- Eight a year, four in each differential of a small electric carrier.
- It turns on a fixed, hardened 4 mm m6 pin, in grease, and only when the two output wheels run at different speeds.
- z = 0 is the middle of the differential. End walls stand at z = ±11.2, and the pocket round the gear is 16.6 mm across.
- It meshes with an output gear of 24 teeth, module 0.8, 20 degrees, no profile shift, 16.4 mm away, with teeth from z = 3.3 to 10.7.
- It also meshes with a second planet of this design, turned end for end, 13.6 mm away.
- It must miss the opposite output gear: same axis as the first, tip diameter 20.8, from z = −3.3 to −10.7. Both output gears float 0.5 mm axially.
- Each mesh carries 352 N at peak.

At module 0.8, the centre distances of 16.4 and 13.6 mm both give 17 teeth.

The teeth run from z = −2.6 to 11. That covers the first output gear fully in its middle position, and still clears the opposite one by 0.2 mm when it floats inward, which the planet's own end play can just use up. The rest of the 22 mm length is a plain 9 mm boss, 1.5 mm clear of the opposite gear's tips. It keeps the planet square on its pin.

Two planets turned end for end share only 5.2 mm of face. There 352 N gives about 280 MPa at the tooth root, so I use 42CrMo4 with hardened teeth. The boss is smaller than the 11.6 mm root circle, so the hob runs out over it freely.

The bore is 4.03 mm, ground after hardening, for a running fit on the pin. At 22 mm long the gear has 0.2 mm of play at each end.

CAD program (CadQuery, mm):

```python
"""Planet."""

from math import acos, cos, degrees, pi, radians, sin, tan
import cadquery as cq

PLANET = (0.8, 17, 0)
BACKLASH = 0.06
PLANET_FROM = -2.6
PLANET_TO = 11
PLANET_BORE = 4.03
SMALL_ROOT_R = 0.5


def polar(r, angle):
    return r * cos(radians(angle)), r * sin(radians(angle))


def tip_radius(gear):
    module, count, shift = gear
    return module * (count / 2 + 1 + shift)


def teeth(gear, start, end):
    """Involute spur teeth of 20 degrees, one of them on +x."""
    module, count, shift = gear
    pitch, tip, alpha = module * count / 2, tip_radius(gear), radians(20)
    base, root = pitch * cos(alpha), tip - 2.25 * module
    involute = lambda a: tan(a) - a
    half = lambda r: degrees((pi / 2 + 2 * shift * tan(alpha) - BACKLASH / module) / count + involute(alpha) - involute(acos(min(base / r, 1))))
    low = root + 0.35 * module
    flank = [(root, half(low) + degrees(0.2 * module / root)), *[(r, half(r)) for r in (low, (low + tip) / 2, tip)]]
    profile = cq.Workplane("XY", origin=(0, 0, start))
    for k in range(count):
        up, down = [[polar(r, 360 * k / count + s * a) for r, a in flank] for s in (-1, 1)]
        profile = profile.lineTo(*up[0]) if k else profile.moveTo(*up[0])
        profile = (
            profile.lineTo(*up[1])
            .threePointArc(up[2], up[3])
            .lineTo(*down[3])
            .threePointArc(down[2], down[1])
            .lineTo(*down[0])
        )
    return profile.close().extrude(end - start)


body = (
    cq.Workplane("XZ")
    .moveTo(0, -PLANET_TO)
    .lineTo(4.5, -PLANET_TO)
    .lineTo(4.5, PLANET_FROM - SMALL_ROOT_R)
    .tangentArcPoint((SMALL_ROOT_R, SMALL_ROOT_R))
    .lineTo(5.5, PLANET_FROM)
    .lineTo(5.5, PLANET_TO)
    .lineTo(0, PLANET_TO)
    .close()
    .revolve(360, (0, 0), (0, 1))
)

planet = body.union(teeth(PLANET, PLANET_FROM, PLANET_TO))
bore = cq.Workplane("XY", origin=(0, 0, -PLANET_TO)).circle(PLANET_BORE / 2).extrude(2 * PLANET_TO)

result = planet.cut(bore)
```
